A pot-shaped electromagnet lifts a 12 kg pump rotor off its landing bearings, and this is its coil. It must give twice the rotor's weight across a 0.6 mm gap at each pole, with poles of about 900 and 1,070 mm² and no more than 2 A. The plastic bobbin offers a core of Ø50.2, flanges of Ø70.8 and 12 mm between them, and it slides into a steel pot of Ø71. Around it is thin nitrogen in vacuum, so heat leaves only through the water-cooled steel. Each pump has two, which makes 800 a year.

Twice the weight is 236 N. With 320 turns at 1.7 A the field across two 0.6 mm gaps is 0.57 T, and over both poles that pulls about 254 N.

The winding fills the bobbin from Ø50.2 to Ø70 over the full 12 mm. It stops 0.4 mm inside the flanges, so no turn rubs on the pot as the coil slides in. That section is 119 mm². Enamelled wire of 0.56 mm takes 79 mm² of it as copper, a fill of 0.66, which needs neat layers.

The wire is about 60 m long and has 4.2 ohms, so 1.7 A makes 12 W. The coil is impregnated after winding, because air pockets in a vacuum would carry no heat to the steel and would leak gas slowly.

The part in CadQuery (millimetres):

```python
"""Axial coil."""

import cadquery as cq

BOBBIN_WALL = 1
BOBBIN_H = 14
POT = (24, 35.5, 15)
COIL_R = 35

r0 = POT[0] + 0.1 + BOBBIN_WALL
r1 = COIL_R
height = BOBBIN_H - 2 * BOBBIN_WALL

result = cq.Workplane("XY").circle(r1).circle(r0).extrude(height)
```
